One pane design has to serve all the cargo cabin's windows: two in each side and two in the door.

- Each opening is 250 mm wide and 350 mm high, with corners of 115 mm radius, in flat sheet 1.2 or 2 mm thick.
- The pane is fixed from inside, and must seal against rain.
- Measured from the opening's middle, the nearest frame flange is 178 mm away sideways and the nearest stringer 245 mm above.
- Suction in flight: 2 kPa. The cabin is not pressurised.
- It must fit port and starboard alike.
- 36 a year.

The panels are flat at every opening, so the pane can be flat too: cast acrylic, laser-cut, with no forming. At 36 a year a mould would not pay.

It overlaps the opening by 16 mm all round, which is the width of the glue and sealing line. That makes it 282 x 382 mm with corners of 131 mm radius, well inside the nearest flange and stringer.

Four millimetres is enough. Treated as a plate resting on its edges, it bends under 2 kPa to about 0.45 × 0.002 × 250²/4² = 3.5 MPa, which acrylic bears for years.

There are no screw holes, since acrylic cracks from them. The outline is the same left and right and neither face is special, so one cut file covers all six places.

CAD program (CadQuery, mm):

```python
"""Cabin window.

It stands upright: x runs along the cabin, y through the pane from the middle of its thickness, and z up from the cabin's belly.
The opening's middle is at x = 0, z = 1285.
"""

import cadquery as cq

WINDOW_Z = 1285
WINDOW = (250, 350)
GLASS, GLASS_LAP = 4, 16

result = (
    cq.Workplane("XZ", origin=(0, 0, WINDOW_Z))
    .rect(WINDOW[0] + 2 * GLASS_LAP, WINDOW[1] + 2 * GLASS_LAP)
    .extrude(GLASS / 2, both=True)
    .edges("|Y")
    .fillet(WINDOW[0] / 2 + GLASS_LAP - 10)
)
```
